- A finger pushes this up to release a server bezel's latch. Black, 100,000 a year.
- It shows through a slot 5 mm wide and 18.6 high in a frame that is 3.2 mm deep front to back and slants 13° across its width, the left side further back as you face it.
- Between frame and slider there is room for 3.6 mm to either side of the slot's centre line, from 2 mm below the slot to 6.5 above it.
- Datum: the slot's lower end, its centre line and the frame's front there.
- It rides on a latch slider whose flat face lies 5.6 mm behind the datum. A tongue on it, 2 wide, 9 high and 3 long, points forward, centred 6.8 above the datum.
- Stroke 5 mm upward from rest. The latch's own stops end the travel.
- Usual force 6 N; 50 N when someone pushes it while locked.
- Must not fall out forwards. At rest, nobody should see in through the slot.
- Indoors, UL 94 V-0.

The finger pushes upward on a narrow pad, so grip matters most. The pad is 4.7 mm wide and 13 mm long, with four low ribs and a 1.4 mm ridge at its upper end for the fingertip to push against.

A moulding in V-0 PC-ABS gives the ribs and colour in one shot. The slider's tongue fits into a hollow in the back with under 0.1 mm of play a side. In the locked case 50 N bears on the tongue's end, 2 × 3 = 6 mm², about 8 MPa, which the plastic stands.

Behind the frame the button widens into a shutter, 1 mm thick and 1 mm wider than the pad on each side. It can't pass the slot, so the button is captive without a clip. The shutter runs the slot's full height and closes it at rest. It slants with the frame and stays 0.5 mm behind it, so it doesn't rub as the latch moves.

CAD program (FreeCAD, mm):

```python
"""Release button. A ribbed pad, hollow for the slider's tongue and captive behind the slot.

x runs right from the bezel's left end, y back from its flat front, and z up from its underside.
The brief's datum lies at x 8.75, y 12.3, z 9.2.
"""

from math import cos, radians, tan

import FreeCAD as App
import Part
from FreeCAD import Vector

LENGTH = 450
WALL = 1.6
KNEE_X = 156
SWEEP = 13
ROOT_R = 0.4
DRAFT = 1
SEAM_DRAFT = 0.5
PLAY = 0.15
SEAT = 0.4  # depth of the frame's seat in the bezel's face
RUNNER_Y = 17.8
SURROUND_T = 2
BUTTON_X, SLOT_W, SLOT_Z, BUTTON_L, STROKE = 8.75, 5, 9.2, 13, 5
RIB_PITCH, RIB_W, RIB_H, RIDGE_H = 2.4, 1.5, 0.6, 1.4
SHUTTER_T = 1
SHUTTER_GAP = 0.5
TONGUE_W = 2
TONGUE_L = 9
TONGUE_H = 3
HALF = LENGTH / 2
RAKE = tan(radians(SWEEP))
END_Y = (HALF - KNEE_X) * RAKE
WALL_Y = WALL / cos(radians(SWEEP))
SLOT_L = BUTTON_L + STROKE + 4 * PLAY
BUTTON_Z = SLOT_Z + 2 * PLAY + BUTTON_L / 2
SLIDER_Y = RUNNER_Y + PLAY


def swept_y(x, behind):
    """Depth at x of the bezel's slanted face, moved back along y."""
    return END_Y + behind - x * RAKE


def rounded_rect(width, height, radius, z):
    """Wire of a rounded rectangle, centred on the z axis."""
    x, y = width / 2 - radius, height / 2 - radius
    arcs = [
        Part.makeCircle(radius, Vector(cx, cy, z), Vector(0, 0, 1), start, start + 90)
        for cx, cy, start in ((x, y, 0), (-x, y, 90), (-x, -y, 180), (x, -y, 270))
    ]
    edges = []
    for i, arc in enumerate(arcs):
        before = arcs[i - 1]
        edges.append(Part.makeLine(
            before.valueAt(before.LastParameter), arc.valueAt(arc.FirstParameter)
        ))
        edges.append(arc)
    return Part.Wire(edges)


def pull(width, height, radius, depth, draft):
    """Extrudes a rounded rectangle forward from the slider, narrowing by the draft."""
    inset = depth * tan(radians(draft))
    solid = Part.makeLoft([
        rounded_rect(width, height, radius, 0),
        rounded_rect(width - 2 * inset, height - 2 * inset, radius - inset, depth),
    ], True, True)
    solid.Placement = App.Placement(
        Vector(BUTTON_X, SLIDER_Y, BUTTON_Z), App.Rotation(Vector(1, 0, 0), 90)
    )
    return solid


half = SLOT_W / 2 - PLAY
face = App.Placement(
    Vector(BUTTON_X, swept_y(BUTTON_X, SEAT - SURROUND_T + 0.2), BUTTON_Z),
    App.Rotation(Vector(0, 0, 1), -SWEEP),
)


def raised(z, width, height):
    """Rib across the slanted face, centred z above the button's middle."""
    x = half - 0.15
    inset = height * tan(radians(20))
    solid = Part.makeWedge(
        -x + inset, -height, z - width / 2 + inset, z - width / 2, -x,
        x - inset, 0, z + width / 2 - inset, z + width / 2, x,
    )
    solid.Placement = face
    return solid


button = pull(2 * half, BUTTON_L, 0.8, SLIDER_Y, SEAM_DRAFT)
waste = Part.makeBox(40, 20, 40, Vector(-20, -20, -20))
waste.Placement = face
button = button.cut(waste)

# shutter behind the slot
x0, x1 = BUTTON_X - half - 1, BUTTON_X + half + 1
front = WALL_Y + SHUTTER_GAP
z0 = SLOT_Z - 1
outline = Part.makePolygon([
    Vector(x0, swept_y(x0, front), z0),
    Vector(x1, swept_y(x1, front), z0),
    Vector(x1, swept_y(x1, front + SHUTTER_T), z0),
    Vector(x0, swept_y(x0, front + SHUTTER_T), z0),
    Vector(x0, swept_y(x0, front), z0),
])
shutter = Part.Face(outline).extrude(Vector(0, 0, SLOT_L + 2))
corners = [e for e in shutter.Edges if abs(e.tangentAt(e.FirstParameter).y) > 0.999]
shutter = shutter.makeFillet(0.8, corners)

ribs = [raised(RIB_PITCH * (i - 1.5 - 0.6), RIB_W, RIB_H) for i in range(4)]
ridge = raised(RIB_PITCH * 1.95, RIB_PITCH, RIDGE_H)
tongue = pull(TONGUE_W + PLAY, TONGUE_L + PLAY, 0.6, TONGUE_H + 1, DRAFT)

button = button.multiFuse([shutter, *ribs, ridge]).cut(tongue).removeSplitter()

# rim of the tongue's pocket
rim = App.BoundBox(
    BUTTON_X - TONGUE_W / 2 - PLAY, SLIDER_Y - 0.01, BUTTON_Z - TONGUE_L / 2 - PLAY,
    BUTTON_X + TONGUE_W / 2 + PLAY, SLIDER_Y + 0.01, BUTTON_Z + TONGUE_L / 2 + PLAY,
)
button = button.makeFillet(ROOT_R, [e for e in button.Edges if rim.isInside(e.CenterOfMass)])

result = button
Part.show(result)
```
